Please design the plate that backs a pump diaphragm on its air side. Datum: the plate's face against the diaphragm, on the rod's axis.

A 1/4-20 stud passes through. Its 9.2 mm shoulder bears on the datum face, and the rod's end, 8.5 mm across, bears on the back. The diaphragm is elastomer, flat out to 21 mm from the axis, where a rolling fold begins. It flexes about 500 times a minute and must not meet a sharp edge.

If the air valve trips late, the plate's back lands on a glass-filled plastic boss, a ring from 11 to 17 mm across, with 2.8 kN. Round that boss the room is 50 mm across and reaches 4 mm past the boss's face.

The air is damp and at up to 8.2 bar. Two per pump makes 12,000 a year.

Two things settle this plate: a clean edge for the diaphragm and a hard landing on the boss. Stainless 304 sheet, 1.5 mm thick, does both and does not rust. It is pierced, blanked, pressed and tumbled.

The plate is 38 mm across, so it ends 2 mm inside the start of the fold. Its outer 3 mm is turned back at 45° over a 4.5 mm radius. The diaphragm therefore rolls on a smooth bend, with the cut edge 3 mm behind its face. The rim reaches 2.5 mm behind the flat back, inside the 4 mm available.

The 6.5 mm hole centres on the 6.35 mm stud. A late trip shears the sheet round the stud's shoulder with 2,800 / (π × 9.2 × 1.5) = 65 MPa, and presses the boss with about 21 MPa.

CAD program (FreeCAD, mm):

```python
"""Inner plate."""

from math import cos, radians, sin, sqrt, tan

import FreeCAD as App
import Part
from FreeCAD import Vector

SHEET = 1.5
PLATE_R = 19
PLATE_HOLE = 6.5

# The section is flat, with its rim turned 45 degrees away from the diaphragm.
inner, outer = PLATE_HOLE / 2, PLATE_R
knee, lip = PLATE_R - 3, 3
bend_in, bend_out = 3, 3 + SHEET  # concentric bend radii
bend = knee - bend_out * tan(radians(22.5))  # where the flat ends


def bend_point(radius, angle):
    """Point on a bend, at an angle from where the flat ends."""
    a = radians(angle)
    return Vector(bend + radius * sin(a), 0, bend_out - radius * cos(a))


under = Part.Arc(
    bend_point(bend_out, 0), bend_point(bend_out, 22.5), bend_point(bend_out, 45)
).toShape()
rim = Part.makePolygon(
    [
        bend_point(bend_out, 45),
        Vector(outer, 0, lip),
        Vector(outer, 0, lip + 1),
        Vector(outer - SHEET * sqrt(2) + 1, 0, lip + 1),
        bend_point(bend_in, 45),
    ]
)
over = Part.Arc(
    bend_point(bend_in, 45), bend_point(bend_in, 22.5), bend_point(bend_in, 0)
).toShape()
flat = Part.makePolygon(
    [
        bend_point(bend_in, 0),
        Vector(inner, 0, SHEET),
        Vector(inner, 0, 0),
        bend_point(bend_out, 0),
    ]
)

section = Part.Face(Part.Wire([under] + rim.Edges + [over] + flat.Edges))
result = section.revolve(Vector(0, 0, 0), Vector(0, 0, 1), 360)
Part.show(result)
```
